Cables from a carrier's decks, sensors and power supply meet below its control box. This part gathers them across the front of the frame.

- Datum: the frame's middle line, at its front face.
- Two posts, 80 mm wide, carry the part at 460 mm either side.
- Deck cables arrive at the left end, except those of two photocells, which arrive at the right end.
- Cables leave upward at 225 and 110 mm to the left, and at 30, 80, 140 and 480 mm to the right. The largest is 12 mm thick; sensor cables carry 16 mm plugs. Those at 110 mm to the left and at 30, 80 and 140 mm to the right end in power plugs, at least 36 x 76 mm across.
- Cables are laid from the front after the part is mounted. A snap-on lid closes it and must not work loose sideways.
- Room: 120 mm high, 70 mm deep, 1,050 mm long.
- Some 400 V cables run inside; dusty hall; 60 a year.

Open trunking with a lid lets a fitter lay or replace a cable from the front; only its end must be threaded, through a hole in the upper wall. At 60 a year it is sawn from stock PVC profile, which insulates and doesn't rust.

The profile is 110 mm wide, with 2 mm walls, and 60 mm deep with its lid. That leaves the 12 mm cables space to cross and bend. At 1,010 mm it covers both posts, and a 4.5 mm hole in the back meets each of them.

Six 36 mm holes in the upper wall lie straight below the places where cables leave. Each passes a 16 mm plug beside cables already laid. The power plugs don't pass, so they are wired on once the cable is through. Both ends stay open for the deck cables.

Lips along the front, which reach 3 mm inward from the walls, hold the lid. A 5 mm hole in the lower wall, at mid-length, takes a push rivet that stops the lid from sliding.

CAD program (CadQuery, mm):

```python
"""Front duct.

x points up from the duct's mid-height, y out from the posts' front face, z to the right from the frame's middle line.
"""

import cadquery as cq

SIDES = (-1, 1)
CLEAR = {3: 3.2, 4: 4.5, 5: 5.5, 6: 6.6, 8: 9, 10: 11, 12: 13.5}
POST_X = 460
SUPPLY_PLUG_X = -110
POWER_PLUG_XS = (30, 80, 140)
WIDE_DUCT = 110
DUCT_DEPTH = 60
DUCT_WALL = 2
DUCT_SHIFT = 20
FRONT_DUCT_HOLE = 36
LID_RIVET_HOLE = 5
LID_RIVET_Y = 50
LID_RIB = 7
FRONT_DUCT_LENGTH = 1010
SENSOR_RISER_X = -225


def duct_outline(width):
    side, top = width / 2, DUCT_DEPTH - DUCT_WALL
    half = [(side, 0), (side, top), (side - 5, top), (side - 5, top - DUCT_WALL), (side - DUCT_WALL, top - DUCT_WALL), (side - DUCT_WALL, DUCT_WALL)]
    return half + [(-x, y) for x, y in half[::-1]]


duct = cq.Workplane("XY").polyline(duct_outline(WIDE_DUCT)).close().extrude(FRONT_DUCT_LENGTH / 2, both=True)

post_holes = (
    cq.Workplane("XZ")
    .pushPoints([(0, s * POST_X) for s in SIDES])
    .circle(CLEAR[4] / 2)
    .extrude(-DUCT_WALL)
)

cable_holes = (
    cq.Workplane("YZ", origin=(WIDE_DUCT / 2, 0, 0))
    .pushPoints([(DUCT_DEPTH / 2, z) for z in (SENSOR_RISER_X, SUPPLY_PLUG_X, *POWER_PLUG_XS, POST_X + DUCT_SHIFT)])
    .circle(FRONT_DUCT_HOLE / 2)
    .extrude(-DUCT_WALL)
)

rivet_hole = (
    cq.Workplane("YZ", origin=(-WIDE_DUCT / 2, 0, 0))
    .center(LID_RIVET_Y, 0)
    .circle(LID_RIVET_HOLE / 2)
    .extrude(LID_RIB + 1)
)

result = duct.cut(post_holes).cut(cable_holes).cut(rivet_hole)
```
